- Closes the socket window in the rear of a plastic instrument housing, earths it, and backs a cable-lock slot.
- Datum: x from the centre line, z from the bench, y rearward from the plate's face towards the circuit board.
- Window: 104 wide, from z 15 up to the cover's lower edge at z 36. Slots in the base hold the plate's ends between x ±53 and ±60, from z 8 to z 30.
- Sockets, by centre: 5.5 x 2.1 barrel jack (-38, 25.1); USB type A, 12 x 4.5 (-17, 23.4); 9-pin D-sub with screw locks 25 apart (14, 25.8).
- Earth screw M3 at (40, 27).
- The cover's rear wall has its inner face at y 6 and a 7 x 3 lock slot at x 0, z 50. People tug at the cable.
- Dry, wiped outside; 3,000 a year.

Earthing needs a bare surface that stays clean, and the lock needs metal behind soft plastic. Stainless sheet of 0.91 mm does both without plating.

The plate is 120 mm wide where the base's slots hold it. Above z 30 it narrows to 103 mm to pass inside the window. A flange at z 36 runs 7.5 mm back under the cover's edge and closes the gap there. From the flange's middle a tab 21 mm wide turns up to z 56, with its outer face at y 5.7, just behind the cover's wall. It carries the same 7 x 3 slot, so a tug on the lock is spread over the tab.

The D-sub opening, 32 x 13.4 mm, clears the shell and both locks. The blank is laser-cut. Its two bends lie less than 6 mm apart, too close for ordinary press-brake tools, so they need a small forming tool of their own.

CAD program (CadQuery, mm):

```python
"""Port plate. Cut-outs: barrel jack 5.5 x 2.1, USB type A, 9-pin D-sub with locks 25 apart. Its upstand backs the lock slot.

The brief's y 0, the plate's face towards the circuit board, is at y 147 here; x and z are the brief's.
"""

import cadquery as cq

WALL = 3
BOTTOM_Z = 5
SEAM_Z = 36
FLOOR_Z = BOTTOM_Z + WALL
REAR_Y = 157
PORT_W = 104
PORT_Y = 147
LOCK_Y, LOCK_Z = 152.7, 50  # 7 x 3 security slot in the cover's rear wall, and the face of the steel behind it
PCB_T = 1.6
MAIN_Z = 18
PORT_T = 0.91
JACK_X, USB_X, SERIAL_X, PORT_EARTH = -38, -17, 14, (40, 27)


def rounded(width, depth, radius, at, y):
    """A bar with rounded corners, centred on at (x, z), between two values of y."""
    return (
        cq.Workplane("XZ", origin=(at[0], y[0], at[1]))
        .rect(width, depth)
        .extrude(y[0] - y[1])
        .edges("|Y")
        .fillet(radius)
    )


def lock_slot():
    return rounded(7, 3, 1, (0, LOCK_Z), (LOCK_Y - 2, REAR_Y + 40))


def slab(x, y, z):
    """A box between the given limits."""
    return cq.Workplane(origin=(x[0], y[0], z[0])).box(x[1] - x[0], y[1] - y[0], z[1] - z[0], centered=False)


board, half, upstand = MAIN_Z + PCB_T, PORT_W / 2, LOCK_Y - PORT_T

# Bent sheet: the rear face and the flange along its top
plate = (
    cq.Workplane("YZ", origin=(-half - 8, 0, 0))
    .moveTo(PORT_Y + 7.5, SEAM_Z)
    .hLineTo(PORT_Y + 2 * PORT_T)
    .tangentArcPoint((-2 * PORT_T, -2 * PORT_T))
    .vLineTo(FLOOR_Z)
    .hLine(PORT_T)
    .vLineTo(SEAM_Z - 2 * PORT_T)
    .tangentArcPoint((PORT_T, PORT_T))
    .hLineTo(PORT_Y + 7.5)
    .close()
    .extrude(2 * (half + 8))
)

# Outline seen from the rear, with an ear at each side
outline = (
    cq.Workplane("XZ", origin=(0, PORT_Y - 1, 0))
    .polyline([
        (half + 8, FLOOR_Z),
        (half + 8, SEAM_Z - 6),
        (half - 0.5, SEAM_Z - 6),
        (half - 0.5, SEAM_Z + 1),
        (-half + 0.5, SEAM_Z + 1),
        (-half + 0.5, SEAM_Z - 6),
        (-half - 8, SEAM_Z - 6),
        (-half - 8, FLOOR_Z),
    ])
    .close()
    .extrude(-10)
    .edges("|Y")
    .edges("not >Z")
    .fillet(1)
)
plate = plate.intersect(outline)
plate = plate.cut(slab((-12, 12), (PORT_Y + 3, PORT_Y + 9), (SEAM_Z - 2, SEAM_Z)))

# Upstand behind the lock slot
tab = (
    cq.Workplane("YZ", origin=(-10.5, 0, 0))
    .moveTo(upstand, LOCK_Z + 6)
    .vLineTo(SEAM_Z + PORT_T)
    .tangentArcPoint((-PORT_T, -PORT_T))
    .hLineTo(PORT_Y + 3)
    .vLine(-PORT_T)
    .hLineTo(LOCK_Y - 2 * PORT_T)
    .tangentArcPoint((2 * PORT_T, 2 * PORT_T))
    .vLineTo(LOCK_Z + 6)
    .close()
    .extrude(21)
)
plate = plate.union(tab).cut(lock_slot())

# Ports and the earth screw
for width, depth, at in [
    (10, 12, (JACK_X, board + 5.5)),
    (16, 9, (USB_X, board + 3.8)),
    (32, 13.4, (SERIAL_X, board + 6.2)),
]:
    plate = plate.cut(rounded(width, depth, 0.5, at, (PORT_Y - 2, PORT_Y + 2)))
plate = plate.cut(
    cq.Workplane("XZ", origin=(0, PORT_Y, 0)).pushPoints([PORT_EARTH]).circle(3.4 / 2).extrude(2, both=True)
)

result = plate
```
